Needed: the right-hand inner frame of a hot-plug drive tray, 500,000 a year. It earths the drive, ties it to the tray's front and carries a small contact board behind it. Coordinates in mm from the middle of the tray's face, x right, y rearward, z up.
- Drive: side at x 34.9, base at z -7.5, end at y 116.6; M3 screws at y 26 and 102.6, z -4.5. Its plug needs the space left of x 27.5.
- Bay floor: z -8.5.
- Cross bar with shield: rear face y 14.6, dowels of 1.2 at x 29.5, z 1.5 and -4.
- Contact board: 7 x 13 x 0.8, centred at x 31.3, z -0.5, front at y 117.45; holes of 1.3 at x 29.5 and 32.6, z -5.2. Protect it from knocks.
- Rail against x 35.6, with slots 2.6 x 1 at (y, z) 21.5, 3.4; 95.8, 3.4; and, upright, 113.3, -4.
- A flat cable 2.5 wide runs outside the wall at z 0.4.

Between the drive's base and the bay floor there is 1 mm, which settles the sheet: 0.5 mm stainless 304. The ledge lies 0.3 under the drive, so that the drive's lower edge clears the bend, and leaves 0.2 above the floor.

One progressive stamping does all the jobs. The ledge turns up in front as a foot and behind as the tab for the contact board. The wall has a foot of its own, so each of the two dowels finds a hole in a different foot and the corner cannot twist. Both feet lie flat on the stack for spot welding.

The rear tab is 6.5 wide and stays right of the plug. Two half-sheared dowels place the board. A lip above and an ear beside it reach to y 119, about 0.7 beyond the board's face, and take the knocks. Three barbed tabs hold the rail, above and below the cable's path. All bends have 0.5 inside radius.

The model, in FreeCAD:

```python
"""Right liner."""

import FreeCAD as App
import Part
from FreeCAD import Vector
from math import cos, radians, sin

SEAT_X, SEAT_Z = 35.1, -7.5
SCREWS = [(26 + along, SEAT_Z + 3) for along in (0, 76.6)]
WALL_HOLE = 3.6
SHEET, BACK = 0.5, 14
WALL_X = SEAT_X + SHEET / 2
LEDGE_Z = SEAT_Z - 0.3 - SHEET / 2  # the drive's edge clears the ledge's bend
WALL_Y = 17
RIGHT_END = 113.5
TAB_W, TAB_ROOT, TAB_REACH, RELIEF = 2.4, 1, 1, 0.6
BARB = 0.3
BARB_L = 0.8
RIGHT_TABS = [(95.8, 3.4, 90), (21.5, 3.4, 90), (113.3, -4, 0)]
TAB = [(-TAB_ROOT, 0), (0, 0), (0, TAB_REACH)]
BARBS = [(BARB_L, TAB_W / 2 - 0.2), (0, TAB_W / 2 + BARB), (0, -TAB_W / 2 - BARB), (BARB_L, 0.2 - TAB_W / 2)]
DOWEL_D, DOWEL_H, DOWEL_HOLE, FOOT_DOWELS = 1.2, 0.3, 1.3, [(29.5, 1.5), (29.5, -4)]  # half-sheared
FOIL = 0.08
FOOT_Y, TAB_Y, TAB_TOP, GUARD_Y, LEDGE_X = BACK + SHEET + FOIL + SHEET / 2, 117.2, 7.6, 119, (27.8, 34.3)
LEDGE = [(FOOT_Y, -2.6), (FOOT_Y, LEDGE_Z), (TAB_Y, LEDGE_Z), (TAB_Y, TAB_TOP), (GUARD_Y, TAB_TOP)]
LEDGE_BEND = [(LEDGE_X[1], LEDGE_Z), (WALL_X, LEDGE_Z), (WALL_X, -6.5)]
FOOT, FOOT_Z, RIGHT_FRONT = [(WALL_X, WALL_Y), (WALL_X, FOOT_Y), (24.3, FOOT_Y)], (-1.8, 4.8), 15.9
EAR, EAR_Z = [(LEDGE_X[1], TAB_Y), (WALL_X, TAB_Y), (WALL_X, GUARD_Y)], (4.2, 6.6)
HOLES_X, LEDGE_HOLES, LEDGE_HOLE, SIGHT_Z, SIGHT_D = 31.3, (29, 49), 3.5, 3.6, 2.6
BOARD_DOWELS = [(29.5, -5.2), (32.6, -5.2)]
CONTACT_Y = TAB_Y + SHEET / 2


def bent(points, thick):
    """Section of sheet along its middle line, with square bends; the inside radii are one thickness."""
    ways = [(b - a).normalize() for a, b in zip(points, points[1:])]
    up = ways[0].cross(ways[1])
    sides = []
    for half in (thick / 2, -thick / 2):
        side = [points[0] + up.cross(ways[0]) * half]
        for corner, u, v in zip(points[1:], ways, ways[1:]):
            centre = corner + (v - u) * (1.5 * thick)
            radius = 1.5 * thick - half * u.cross(v).dot(up)
            side += [centre - v * radius, centre + (u - v).normalize() * radius, centre + u * radius]
        side.append(points[-1] + up.cross(ways[-1]) * half)
        sides.append(side)
    left, right = sides
    section = []
    last = right[0]
    for side in (left, right[::-1]):
        section.append(Part.LineSegment(last, side[0]))
        last = side[0]
        for start, middle, end in zip(side[1::3], side[2::3], side[3::3]):
            section += [Part.LineSegment(last, start), Part.Arc(start, middle, end)]
            last = end
        section.append(Part.LineSegment(last, side[-1]))
        last = side[-1]
    return Part.Face(Part.Wire([curve.toShape() for curve in section]))


def profile(x, outline):
    """The face at x with an outline in y and z."""
    points = [Vector(x, y, z) for y, z in outline]
    return Part.Face(Part.makePolygon(points + points[:1]))


def pins_along_y(places, diameter, y, length):
    """Cylinders from depth y to the rear, at places in x and z."""
    return [Part.makeCylinder(diameter / 2, length, Vector(x, y, z), Vector(0, 1, 0)) for x, z in places]


def tab_places(tabs):
    """In each tab's plane x points to the wall's edge and y outward."""
    places = []
    for y, z, angle in tabs:
        way = Vector(0, cos(radians(angle)), sin(radians(angle)))
        outward = Vector(1, 0, 0)
        turn = App.Rotation(way, outward, way.cross(outward), "XYZ")
        places.append(App.Placement(Vector(WALL_X, y, z), turn))
    return places


def dowels(body, face, places):
    """Half-shears dowels out of the rear of a sheet whose front lies at depth face."""
    pins = pins_along_y(places, DOWEL_D, face + SHEET, DOWEL_H)
    dents = pins_along_y(places, DOWEL_D, face, DOWEL_H)
    return body.multiFuse(pins).cut(dents)


def wall(outline, tabs):
    """A liner's side wall in y and z, with the drive's screw holes and a notch round each tab."""
    sheet = profile(SEAT_X, outline).extrude(Vector(SHEET, 0, 0))
    for y, z in SCREWS:
        sheet = sheet.cut(Part.makeCylinder(WALL_HOLE / 2, SHEET, Vector(SEAT_X, y, z), Vector(1, 0, 0)))
    width = TAB_W + 2 * (BARB + RELIEF)
    notch = Part.makeBox(4, 2 * SHEET, width, Vector(-TAB_ROOT, -SHEET, -width / 2))
    for place in tab_places(tabs):
        sheet = sheet.cut(notch.transformed(place.toMatrix()))
    return sheet


def right_wall():
    low, (foot_low, top) = LEDGE_BEND[2][1], FOOT_Z
    return wall([(RIGHT_FRONT, low), (RIGHT_END, low), (RIGHT_END, top), (WALL_Y, top), (WALL_Y, foot_low), (RIGHT_FRONT, foot_low)], RIGHT_TABS)


def barbed_tabs(body, tabs):
    """Adds the tabs that hold a rail."""
    barbs = profile(-SHEET / 2, [(TAB_REACH + y, z) for y, z in BARBS]).extrude(Vector(SHEET, 0, 0))
    tab = bent([Vector(x, y, -TAB_W / 2) for x, y in TAB], SHEET).extrude(Vector(0, 0, TAB_W)).fuse(barbs)
    for place in tab_places(tabs):
        body = body.fuse(tab.transformed(place.toMatrix()))
    return body


liner = barbed_tabs(right_wall(), RIGHT_TABS)

# Ledge under the drive, turned up as a foot in front and as the contact tab, with its lip, behind
ledge_bend = bent([Vector(x, RIGHT_FRONT, z) for x, z in LEDGE_BEND], SHEET)
liner = liner.fuse(ledge_bend.extrude(Vector(0, RIGHT_END - RIGHT_FRONT, 0)))
ledge = bent([Vector(LEDGE_X[0], y, z) for y, z in LEDGE], SHEET).extrude(Vector(LEDGE_X[1] - LEDGE_X[0], 0, 0))
lip_corners = [
    edge for edge in ledge.Edges
    if edge.BoundBox.YMin > GUARD_Y - 0.01 and edge.BoundBox.ZLength > SHEET / 2
]
ledge = ledge.makeFillet(0.25, lip_corners)
liner = liner.fuse(ledge)

# The wall's own foot, and the ear that guards the contact board
for path, (low, high) in ((FOOT, FOOT_Z), (EAR, EAR_Z)):
    liner = liner.fuse(bent([Vector(x, y, low) for x, y in path], SHEET).extrude(Vector(0, 0, high - low)))
liner = liner.removeSplitter()

for y in LEDGE_HOLES:
    liner = liner.cut(Part.makeCylinder(LEDGE_HOLE / 2, 2 * SHEET, Vector(HOLES_X, y, LEDGE_Z - SHEET)))
liner = liner.cut(pins_along_y([(HOLES_X, SIGHT_Z)], SIGHT_D, TAB_Y - SHEET, 2 * SHEET))

# Holes in the feet for the cross bar's dowels, and dowels for the contact board
liner = liner.cut(pins_along_y(FOOT_DOWELS, DOWEL_HOLE, FOOT_Y - SHEET, 2 * SHEET))
liner = dowels(liner, CONTACT_Y - SHEET, BOARD_DOWELS)

result = liner.removeSplitter()
Part.show(result)
```
